On a lifting vehicle's rear shaft, a push rod drives a crank. The rod's pin would be held on one side only; this part holds its other end.

- Shaft: tube of 50 mm diameter with a flat 23.5 mm from its axis. The flat ends at a shoulder, against which the part stands; it is then welded.
- Pin: 19.96 mm diameter, 55 mm from the shaft's axis, in a direction at right angles to the flat's normal.
- A circlip on the pin lies against the face at the shoulder.
- The push rod's face is 25 mm from the shoulder; a loose spacer fills what the part leaves.
- Load from the pin: 3.9 kN, along the push rod, either way up to 30° from square to the crank.
- 300 a year.

This is a short plate lever, so I laser-cut it from 10 mm S355, which welds to the tube. The pin presses on its hole with 3,900/(20 × 10) = 20 MPa, and the thickness leaves 15 mm for the spacer and its play. A laser is too coarse for the pin's 0.04 mm of play, so it cuts that hole to 19 mm, and the hole is then opened with a core drill to 19.7 mm and reamed to 20 H7.

The outline is a 36 mm radius round the shaft joined by straight flanks to a 20 mm radius round the pin. That leaves about 11 mm of steel outside the tube for the weld and 10 mm round the pin.

The shaft's bore is 50.3 mm with a flat at 23.65 mm, so 0.15 mm of play lets it slide on while the flat sets the angle roughly. The flat is only 17 mm wide, so even a centred part can still turn by about 1° each way, which is 1 mm at the pin. That matters because the pin must line up with the crank's hole on the other side of the rod. So a pin is put through both holes before this part is welded, and stays there until the weld is cold.

The part in CadQuery (millimetres):

```python
"""Crank cheek."""

import math
import cadquery as cq

PIN_D = 20
PIN_BOSS_R = 20
CRANK_ARM = 55
LEVER_TUBE_D = 50
LEVER_BOSS_R = 36
CHEEK_FLAT = 23.5
CHEEK_T = 10


def lever_bore(flat):
    """The hole by which a lever sits on the tube."""
    r = LEVER_TUBE_D / 2 + 0.15
    x = flat + 0.15
    y = math.sqrt(r**2 - x**2)
    return (
        cq.Workplane("XY")
        .moveTo(x, -y)
        .lineTo(x, y)
        .threePointArc((-r, 0), (x, -y))
        .close()
        .extrude(CHEEK_T)
    )


# direction from each boss centre to where the straight flank touches it
rise = (LEVER_BOSS_R - PIN_BOSS_R) / CRANK_ARM
run = math.sqrt(1 - rise**2)

cheek = (
    cq.Workplane("XY")
    .moveTo(LEVER_BOSS_R * run, LEVER_BOSS_R * rise)
    .lineTo(PIN_BOSS_R * run, CRANK_ARM + PIN_BOSS_R * rise)
    .threePointArc(
        (0, CRANK_ARM + PIN_BOSS_R),
        (-PIN_BOSS_R * run, CRANK_ARM + PIN_BOSS_R * rise),
    )
    .lineTo(-LEVER_BOSS_R * run, LEVER_BOSS_R * rise)
    .threePointArc((0, -LEVER_BOSS_R), (LEVER_BOSS_R * run, LEVER_BOSS_R * rise))
    .close()
    .extrude(CHEEK_T)
    .cut(lever_bore(CHEEK_FLAT))
    .faces(">Z")
    .workplane(origin=(0, CRANK_ARM, CHEEK_T))
    .hole(PIN_D)
)

result = cheek
```
